- Closes a servo's gear train and hangs the whole servo in its bracket, hosed down at times.
- Datum: bracket face, at the body's centre; heights go up.
- Bracket: M4 screws on 49.5 × 10 mm, seat 55 mm long, torque 2.4 N·m.
- Metal case below: 40 × 20 mm, lip 37.8 × 17.8 up to 0.9, with a 0.6 mm cord ring round it.
- Gear deck, 36.6 × 16.6 mm, sunk in that case and to be held down: its 0.85 mm walls, round the four screws and along the sides from x 2.5, end level with the lip.
- Four 2 mm thread-forming screws on 35 × 15 mm rise to 5.3.
- Output shaft at x 10: ball bearing 10 × 2.5 mm, underside at 9.7, up to 250 N sideways. A 5.95 mm collar carries a 0.6 mm O-ring at 13.0. The horn starts at 14.2.
- Axle bushes 1.8 mm long, mouths at 9.6: 5 mm across at x −1 with 250 N, and 3 mm at x −10.2.
- Gears up to 17 mm across turn below 9.5.
- Label 10.6 × 15.7 × 0.15 mm, let into the top at x −10.
- 300,000 a year.

Tabs, bearing seat, bush seats and screw bosses all belong to one piece, so it is a PA6-GF30 moulding that opens straight up and down, with 0.6° of draft on the outer walls. These are 1 mm at the rim, which leaves nearly 18 mm for the 17 mm wheel.

The tabs are 3 mm thick with a rib along the middle. At 25 mm from the centre, 2.4 N·m puts about 24 N on each bracket screw. The holes are 4.5 mm across and open towards the ends.

The bearing presses into a full-round 9.98 mm seat: 250 N over 10 × 2.1 mm, inside the lead-in, is 12 MPa. The seat is 0.15 mm deeper than the bearing, so the cover closes on the case before it meets the ring. Above it, a 6.15 mm bore squeezes the shaft's O-ring.

Pilot holes of 1.7 mm give the screws about 3.5 mm of full thread. A step inside the rim presses the case ring to 0.45 mm.

The part in FreeCAD (millimetres):

```python
"""Top cover. Its z = 0 lies 27.7 below the bracket face."""

import math
import FreeCAD as App
import Part
from FreeCAD import Vector

LENGTH, WIDTH, HEIGHT = 40, 20, 40.4
CORNER_R = 1.3
WALL = 1.0
DRAFT = 0.6
LEAD_IN = 0.3
SEAM = 0.1
SLEEVE_TOP = 27.6
LIP_H = 1.0
RIM_T = 1.0  # the covers' wall at the lips
LIP_R = 1.4
LIP_TOP = SLEEVE_TOP + LIP_H
UPPER_RIM = SLEEVE_TOP + SEAM
CORD_ROOM = 0.45
RIM_LAND = 0.36
SCREW_PITCH_X, SCREW_PITCH_Y = 35, 15
PILOT_D = 1.7
PILOT_DEPTH = 7.5
SCREW_BOSS_R = 1.8
TAB_SPAN, TAB_W, TAB_T, TAB_R = 54.5, 18.6, 3, 2.5
MOUNT_X, MOUNT_Y, MOUNT_D, MOUNT_SLOT = 49.5, 10, 4.5, 2.7
TAB_RIB_W, TAB_RIB_H, TAB_RIB_TOE, TAB_RIB_KNEE_X, TAB_RIB_END_X = 1.3, 2, 0.4, 22, 26.2
TAB_RIB_KNEE_R = 4
SHOULDER_Z, LEDGE_Z, LEDGE_FROM_X, KNEE_X, KNEE_R = 36.7, 39.9, 1.5, 13.9, 2
CROWN_W, CROWN_FOOT_W, CROWN_R = 17.6, 19, 0.8
CROWN_FAR_X, CROWN_FOOT_X, CROWN_NEAR_X, CROWN_NEAR_Z = -16.2, -17.8, 19.3, 37.4
BOSS_TOP, BOSS_R, BOSS_SLOPE, BOSS_BLEND, SHAFT_HOLE_D = 41.5, 5.8, 38, 1, 6.15
GROOVE_X, GROOVE_W, GROOVE_DEPTH, TONGUE_R = -3.7, 1.1, 0.5, 2.6
LABEL_X, LABEL_L, LABEL_W, LABEL_T, LABEL_R = -10, 10.6, 15.7, 0.15, 0.5
DIMPLE_X, DIMPLE_D, DIMPLE_DEPTH = -6, 1.6, 0.2
EDGE_R = 0.25
INSIDE_R = 0.3
CEILING, VAULT_W, VAULT_FAR_X = 39, 15.6, -15.4
OUTPUT_X = 10
CENTRE_X = OUTPUT_X - 11
FAR_X = CENTRE_X - 9.2  # the 3 mm bush
EDGE_BREAK = 0.15
CENTRE_AXLE_D = 2
FAR_AXLE_D = 1.5
SLIDING = 0.01
END_FLOAT = 0.2  # of all that turns on one axle
CENTRE_BUSH, FAR_BUSH, BUSH_L, KNURL_GRIP = (5, CENTRE_AXLE_D + SLIDING), (3, FAR_AXLE_D + SLIDING), 1.8, 0.05
REBATE_W = 16.8
DECK_WALL = 0.85
DECK_WALL_FROM_X = 2.5
RIB_T = 0.9
TRAIN_TOP = 37.2
BUSH_Z = TRAIN_TOP + END_FLOAT / 2
BEARING_D = 10
BEARING_W = 2.5
COVER_PRESS = 0.02
BEARING_HEADROOM = 0.15  # the cover closes on the deck before it meets the bearing
OUTER_SHOULDER_D = 8.8
SHOULDER_RELIEF = 0.2
UPPER_BEARING_Z = 37.4
UP = Vector(0, 0, 1)


def rounded(points, radii):
    """A closed wire round the points, with a radius for each corner (0 leaves it sharp)."""
    count = len(points)
    corners = []
    for i, (p, r) in enumerate(zip(points, radii)):
        back = (points[i - 1] - p).normalize()
        ahead = (points[(i + 1) % count] - p).normalize()
        half = back.getAngle(ahead) / 2
        inward = (back + ahead).normalize()
        run = r / math.tan(half)
        corners.append((p + back * run, p + inward * (r / math.sin(half) - r), p + ahead * run))
    edges = []
    for i, (start, middle, end) in enumerate(corners):
        if radii[i]:
            edges.append(Part.Arc(start, middle, end).toShape())
        edges.append(Part.LineSegment(end, corners[(i + 1) % count][0]).toShape())
    return Part.Wire(edges)


def rectangle(length, width, r, z, x=0, y=0):
    """A level rectangle about (x, y), with rounded corners."""
    a, b = length / 2, width / 2
    points = [Vector(x - a, y - b, z), Vector(x + a, y - b, z), Vector(x + a, y + b, z), Vector(x - a, y + b, z)]
    return rounded(points, [r] * 4)


def block(length, width, r, z, height, x=0, y=0):
    """An upright block with rounded corners."""
    return Part.Face(rectangle(length, width, r, z, x, y)).extrude(Vector(0, 0, height))


def drafted(length, width, r, z, height, taper, x=0, y=0):
    """A block that narrows by the taper from z to its other end."""
    inset = abs(height) * math.tan(math.radians(taper))
    start = rectangle(length, width, r, z, x, y)
    end = rectangle(length - 2 * inset, width - 2 * inset, r - inset if r else 0, z + height, x, y)
    return Part.makeLoft([start, end], True, True)


def side_slab(corners, reach):
    """A side view of (x, z, radius) corners, extruded by reach to both sides."""
    wire = rounded([Vector(x, -reach, z) for x, z, r in corners], [r for x, z, r in corners])
    return Part.Face(wire).extrude(Vector(0, 2 * reach, 0))


def roof_outline(shape, low):
    """The edges round a roof that lies above low, without the creases across it."""
    return [e for e in shape.Edges if e.BoundBox.ZMin > low
            and (abs(e.CenterOfMass.y) > 1 or not -15 < e.CenterOfMass.x < 18)]


def section(points, x=0):
    """Half a round body as (diameter, z) corners, about an upright axis at x."""
    corners = [Vector(x + d / 2, 0, z) for d, z in points]
    return Part.Face(Part.makePolygon(corners + corners[:1]))


def corner_blocks(z, reach, height, taper):
    """Four blocks that fill the corners of the case, rounded about the screws."""
    return [drafted(4 + 2 * reach, 4 + 2 * reach, reach, z, height, taper, x, y)
            for x in (-(SCREW_PITCH_X + 4) / 2, (SCREW_PITCH_X + 4) / 2)
            for y in (-(SCREW_PITCH_Y + 4) / 2, (SCREW_PITCH_Y + 4) / 2)]


def bush_seat(bush, x, mouth, floor):
    """The blind seat of a knurled bush, from its mouth to its floor."""
    d, lead = bush[0] - KNURL_GRIP, math.copysign(EDGE_BREAK, floor - mouth)
    return section([(0, mouth), (d + 2 * EDGE_BREAK, mouth), (d, mouth + lead), (d, floor), (0, floor)], x)


def seal_rebate(z, height):
    """The step inside a cover's rim that squeezes the case ring."""
    return block(LENGTH - 2 * RIM_LAND, WIDTH - 2 * RIM_LAND, CORNER_R - RIM_LAND, z, height)


def mounting_tabs():
    """Both slotted tabs as one plate with rounded upper edges, each with a rib."""
    top = UPPER_RIM + TAB_T
    half = [(TAB_RIB_END_X, top - 1, 0), (TAB_RIB_END_X, top + TAB_RIB_TOE, TAB_RIB_TOE),
            (TAB_RIB_KNEE_X, top + TAB_RIB_H, TAB_RIB_KNEE_R)]
    rib = side_slab(half + [(-x, z, r) for x, z, r in reversed(half)], TAB_RIB_W / 2)
    rib = rib.makeFillet(EDGE_R, [e for e in rib.Edges
                                  if abs(e.CenterOfMass.y) > TAB_RIB_W / 4 and e.CenterOfMass.z > top - 0.9])

    spread = TAB_T * math.tan(math.radians(DRAFT))
    slots = []
    for y in (-MOUNT_Y / 2, MOUNT_Y / 2):
        hole = Part.makeCone(MOUNT_D / 2, MOUNT_D / 2 + spread, TAB_T, Vector(MOUNT_X / 2, y, UPPER_RIM))
        low, high = MOUNT_SLOT / 2, MOUNT_SLOT / 2 + spread
        corners = [Vector(MOUNT_X / 2, y - low, UPPER_RIM), Vector(MOUNT_X / 2, y + low, UPPER_RIM),
                   Vector(MOUNT_X / 2, y + high, top), Vector(MOUNT_X / 2, y - high, top)]
        mouth = Part.Face(Part.makePolygon(corners + corners[:1])).extrude(Vector(MOUNT_D, 0, 0))
        slot = hole.fuse(mouth)
        slots += [slot, slot.rotated(Vector(0, 0, 0), UP, 180)]
    tabs = drafted(TAB_SPAN, TAB_W, TAB_R, UPPER_RIM, TAB_T, DRAFT)
    for slot in slots:
        tabs = tabs.cut(slot)
    tabs = tabs.removeSplitter()
    tabs = tabs.makeFillet(EDGE_R, [e for e in tabs.Edges if e.BoundBox.ZMin > top - 0.01])
    return tabs.fuse(rib).removeSplitter()


def top_skin():
    """The top cover's outside as one solid."""
    outlines = []
    for z, far, width in ((SHOULDER_Z - WALL, CROWN_FOOT_X, CROWN_FOOT_W), (HEIGHT, CROWN_FAR_X, CROWN_W)):
        near = CROWN_NEAR_X + (HEIGHT - z) * 0.02
        outlines.append(rectangle(near - far, width, CROWN_R, z, (far + near) / 2))
    crown = Part.makeLoft(outlines, True, True)
    fall = (HEIGHT - CROWN_NEAR_Z) / (CROWN_NEAR_X - KNEE_X)
    side = side_slab([(-LENGTH, UPPER_RIM, 0), (LENGTH / 2, UPPER_RIM, 0),
                      (LENGTH / 2, HEIGHT - fall * (LENGTH / 2 - KNEE_X), 0),
                      (KNEE_X, HEIGHT, KNEE_R), (-LENGTH, HEIGHT, 0)], WIDTH)
    crown = crown.common(side).removeSplitter()
    crown = crown.makeFillet(EDGE_R, roof_outline(crown, SHOULDER_Z))
    # Conical boss round the shaft, which runs on down the sloping end
    foot_r = BOSS_R + (BOSS_TOP - CROWN_NEAR_Z) * math.tan(math.radians(BOSS_SLOPE))
    cone = rounded([Vector(OUTPUT_X, 0, CROWN_NEAR_Z), Vector(OUTPUT_X - foot_r, 0, CROWN_NEAR_Z),
                    Vector(OUTPUT_X - BOSS_R, 0, BOSS_TOP), Vector(OUTPUT_X, 0, BOSS_TOP)], [0, 0, 2 * EDGE_R, 0])
    boss = Part.Face(cone).revolve(Vector(OUTPUT_X, 0, 0), UP, 360)
    crown = crown.fuse(boss).removeSplitter()
    flank_of_boss = max([f for f in crown.Faces if isinstance(f.Surface, Part.Cone)], key=lambda f: f.Area)
    crown = crown.makeFillet(BOSS_BLEND, [e for e in flank_of_boss.Edges if e.CenterOfMass.z < HEIGHT + 0.01])

    skin = drafted(LENGTH, WIDTH, CORNER_R, UPPER_RIM, HEIGHT - UPPER_RIM, DRAFT)
    side = side_slab([(-LENGTH / 2, 0, 0), (LENGTH / 2, 0, 0), (LENGTH / 2, SHOULDER_Z, 0),
                      (KNEE_X, LEDGE_Z, KNEE_R), (LEDGE_FROM_X, LEDGE_Z, KNEE_R), (-LENGTH / 2, SHOULDER_Z, 0)], WIDTH)
    skin = skin.common(side).removeSplitter()
    skin = skin.makeFillet(EDGE_R, roof_outline(skin, SHOULDER_Z - 1))
    skin = skin.fuse(crown).removeSplitter()
    # Groove and tongue in front of the label, and the label's recess
    groove_z = HEIGHT - GROOVE_DEPTH + 0.02
    centre = Vector(GROOVE_X, 0, groove_z)
    groove = Part.makeBox(GROOVE_W, WIDTH, GROOVE_DEPTH, Vector(GROOVE_X, -WIDTH / 2, groove_z))
    groove = groove.fuse(Part.makeCylinder(TONGUE_R + GROOVE_W, GROOVE_DEPTH, centre))
    groove = groove.cut(Part.makeCylinder(TONGUE_R, GROOVE_DEPTH, centre))
    groove = groove.cut(Part.makeBox(WIDTH, WIDTH, GROOVE_DEPTH, Vector(GROOVE_X - WIDTH, -WIDTH / 2, groove_z)))
    skin = skin.cut(groove.removeSplitter())
    skin = skin.cut(block(LABEL_L + 0.2, LABEL_W + 0.2, LABEL_R + 0.1, HEIGHT - LABEL_T, LABEL_T, LABEL_X))
    dimple = LABEL_T + DIMPLE_DEPTH
    skin = skin.cut(Part.makeCylinder(DIMPLE_D / 2, dimple, Vector(DIMPLE_X, 0, HEIGHT - dimple)))
    return skin.fuse(mounting_tabs()).removeSplitter()


boss_end, bushes = UPPER_BEARING_Z, ((CENTRE_BUSH, CENTRE_X), (FAR_BUSH, FAR_X))
seat_d, seat_top = BEARING_D - COVER_PRESS, UPPER_BEARING_Z + BEARING_W + BEARING_HEADROOM
bore_low = seat_top + SHOULDER_RELIEF / 2

room = drafted(LENGTH - 2 * RIM_T, WIDTH - 2 * RIM_T, LIP_R, UPPER_RIM, CEILING - UPPER_RIM + 1, DRAFT)
eaves = SHOULDER_Z - WALL - 0.1
room = room.common(side_slab([(-LENGTH / 2, 0, 0), (LENGTH / 2, 0, 0), (LENGTH / 2, eaves, 0),
                              (KNEE_X - 0.7, CEILING, 0), (LEDGE_FROM_X + 1.5, CEILING, 0),
                              (-LENGTH / 2, eaves, 0)], WIDTH)).removeSplitter()
room = room.makeFillet(INSIDE_R, roof_outline(room, eaves - 1))
vault = drafted(OUTPUT_X - VAULT_FAR_X, VAULT_W, CROWN_R, CEILING, eaves - CEILING, -2 * DRAFT,
                (VAULT_FAR_X + OUTPUT_X) / 2)
room = room.fuse(vault).removeSplitter()
# Screw bosses and two ribs, which bear on the middle case and hold the deck down; bosses for the bearing and the two bushes
for corner in corner_blocks(LIP_TOP, SCREW_BOSS_R, CEILING - LIP_TOP, -DRAFT):
    room = room.cut(corner)
for side in (-1, 1):
    room = room.cut(drafted(RIB_T, WIDTH - REBATE_W + 2 * DECK_WALL, 0, LIP_TOP, CEILING - LIP_TOP + 0.1, -DRAFT,
                            DECK_WALL_FROM_X + RIB_T, side * WIDTH / 2))
boss_h = CEILING - boss_end + 0.1
bosses = Part.makeBox(OUTPUT_X - FAR_X, WALL, boss_h, Vector(FAR_X, -WALL / 2, boss_end))
bosses = bosses.fuse(Part.makeCylinder(BEARING_D / 2 + WALL + 0.2, boss_h, Vector(OUTPUT_X, 0, boss_end)))
for bush, x in bushes:
    bosses = bosses.fuse(Part.makeCylinder(bush[0] / 2 + WALL, boss_h, Vector(x, 0, boss_end)))
room = room.cut(bosses.removeSplitter()).removeSplitter()

cover = top_skin().cut(room)
cover = cover.cut(seal_rebate(UPPER_RIM, CORD_ROOM - SEAM))
# Bearing seat, and the bore in which the shaft's seal runs
seat = section([(0, boss_end), (BEARING_D + 2 * LEAD_IN, boss_end), (seat_d, boss_end + LEAD_IN), (seat_d, seat_top), (OUTER_SHOULDER_D, seat_top),
                (OUTER_SHOULDER_D, bore_low), (SHAFT_HOLE_D + 2 * EDGE_BREAK, bore_low), (SHAFT_HOLE_D, bore_low + LEAD_IN), (SHAFT_HOLE_D, BOSS_TOP), (0, BOSS_TOP)], OUTPUT_X)
cover = cover.cut(seat.revolve(Vector(OUTPUT_X, 0, 0), UP, 360))
for bush, x in bushes:
    cover = cover.cut(bush_seat(bush, x, boss_end, BUSH_Z + BUSH_L).revolve(Vector(x, 0, 0), UP, 360))
for x in (-SCREW_PITCH_X / 2, SCREW_PITCH_X / 2):
    for y in (-SCREW_PITCH_Y / 2, SCREW_PITCH_Y / 2):
        mouth = Vector(x, y, LIP_TOP)
        cover = cover.cut(Part.makeCylinder(PILOT_D / 2, PILOT_DEPTH, mouth))
        cover = cover.cut(Part.makeCone(PILOT_D / 2 + LEAD_IN, PILOT_D / 2, LEAD_IN, mouth))

result = cover.removeSplitter()
Part.show(result)
```
